This deck closes the lower frame of a small four-wheel greenhouse rover and carries the battery and motor drivers. Datum: deck centre, x forward, y left, in mm.
- Frame under it: 288 x 224 outside, rails 32 wide. M3 screws at x -88, -24, 24, 40 and 88, y ±96.
- Post feet on top: M3 at x ±122.3, y ±58.3 and ±69.7.
- Two driver boards on self-clinching standoffs, which want 4.2 holes within 0.08, at x -58 and -22, y ±8 and ±68.
- Terminal block: M3 at (-80, ±26). Cable clips: M3 at (-5, ±53).
- Motor leads go down through grommets in 22 mm holes at (-82, ±66).
- Battery: 2.1 kg, 65 along x and 151 along y, centred at (32, 0). A 20 mm webbing strap passes round its short way and under the deck. Knocks reach 3 g.
- Damp air. 20 a year.

The battery sets the thickness. At 3 g it presses with 62 N over the 160 mm between the side rails. A strip as wide as the block, 65 mm, in 2 mm sheet then sees 62 x 160 / 8 / 43 = 29 MPa, so 2 mm of 5052 is enough and no ribs are needed.

The plate is laser-cut, which suits many holes at 20 a year, and anodised against the damp. The standoff holes are drilled instead, to hold their 0.08 mm. Screw holes are 3.4 mm.

The outline is 280 x 216 mm with 4 mm corners, so the edge stays 4 mm inside the frame all round. Two strap slots, 24 x 3 mm, lie at x -2 and 66. Their inner edges are flush with the battery's sides, so the strap runs straight down the block and pulls it on to the deck.

CAD program (build123d, mm):

```python
"""Lower deck."""

import math
from build123d import *

CHANNEL, SHEET, PLATE = 32, 2, 3
PITCH = 16
RING = PITCH / 2  # radius of the rings of small screw holes in the rails
DIAGONAL = RING * math.cos(math.radians(45))
FRAME_L, FRAME_W = 288, 224
SIDE_Y, CROSS_X = (FRAME_W - CHANNEL) / 2, (FRAME_L - CHANNEL) / 2
DECK_L, DECK_W, DECK_R = 280, 216, 4
POST_X = 96
POST_Y = 64
M3_CLEAR = 3.4
CLINCH_HOLE = 4.2
TYRE_D = 110
AXLE_Z = TYRE_D / 2
GEARBOX_D = 37
SHAFT_OFFSET = 7
SHELF_TOP = SHAFT_OFFSET + GEARBOX_D / 2 + 2 * PLATE  # above the axle
LOWER_TOP = AXLE_Z + SHELF_TOP + CHANNEL
LOWER_DECK = LOWER_TOP + SHEET
BATTERY = (65, 151, 94)
BATTERY_X = 32
STRAP_W = 20
KEEPER_Y = 77.5
DRIVER_HOLES = (60, 36)
DRIVER_X = -40
DRIVER_Y = 38
BLOCK_X = -80
BLOCK_HOLES = 52
MOTOR_GROMMETS, BIG_GROMMET = [(-82, -66), (-82, 66)], 22  # the grommet's bore of 18 passes a motor lead's plug beside the wires
WIRE_CLIPS = [(-5, -53), (-5, 53)]
LOWER_DECK_SCREWS = [(x, y) for x in (-5 * PITCH - RING, -PITCH - RING, 5 * PITCH + RING) for y in (-SIDE_Y, SIDE_Y)]
CUT = Mode.SUBTRACT


def spot(place, point):
    return tuple((place * Pos(*point)).position)


FOOT_HOLES = [(CROSS_X - DIAGONAL - POST_X, y) for y in (-DIAGONAL, DIAGONAL)]
KEEPER_HOLES = [(x, SIDE_Y - KEEPER_Y) for x in (-RING, RING)]
DRIVER_CORNERS = [(a * DRIVER_HOLES[0] / 2, b * DRIVER_HOLES[1] / 2) for a in (-1, 1) for b in (-1, 1)]
CORNERS = {"front right": (1, -1), "rear right": (-1, -1), "front left": (1, 1), "rear left": (-1, 1)}
POSTS = [Pos(a * POST_X, b * POST_Y, LOWER_DECK) * Rot(0, 0, 90 - 90 * a) for a, b in CORNERS.values()]
KEEPERS = [Pos(BATTERY_X, b * KEEPER_Y, LOWER_DECK) * Rot(0, 0, 90 - 90 * b) for b in (-1, 1)]
DRIVER_SEATS = {side: Pos(DRIVER_X, b * DRIVER_Y, LOWER_DECK) * Rot(0, 0, 90) for side, b in (("right", -1), ("left", 1))}
TERMINALS = Pos(BLOCK_X, 0, LOWER_DECK) * Rot(0, 0, 90)


def plan(places, points):
    return [spot(place, (*p, 0))[:2] for place in places for p in points]


POST_SCREWS = plan(POSTS, FOOT_HOLES)
KEEPER_SCREWS = plan(KEEPERS, KEEPER_HOLES)
DRIVER_STANDOFFS = plan(DRIVER_SEATS.values(), DRIVER_CORNERS)
BLOCK_SCREWS = plan([TERMINALS], [(a * BLOCK_HOLES / 2, 0) for a in (-1, 1)])

with BuildPart() as deck:
    with BuildSketch():
        RectangleRounded(DECK_L, DECK_W, DECK_R)
        with Locations(*LOWER_DECK_SCREWS, *POST_SCREWS, *KEEPER_SCREWS, *BLOCK_SCREWS, *WIRE_CLIPS):
            Circle(M3_CLEAR / 2, mode=CUT)
        with Locations(*DRIVER_STANDOFFS):
            Circle(CLINCH_HOLE / 2, mode=CUT)
        with Locations(*MOTOR_GROMMETS):
            Circle(BIG_GROMMET / 2, mode=CUT)
        with Locations(*[(BATTERY_X + a * (BATTERY[0] / 2 + 1.5), 0) for a in (-1, 1)]):  # strap slots
            SlotOverall(STRAP_W + 4, 3, rotation=90, mode=CUT)
    extrude(amount=SHEET)

result = deck.part
```
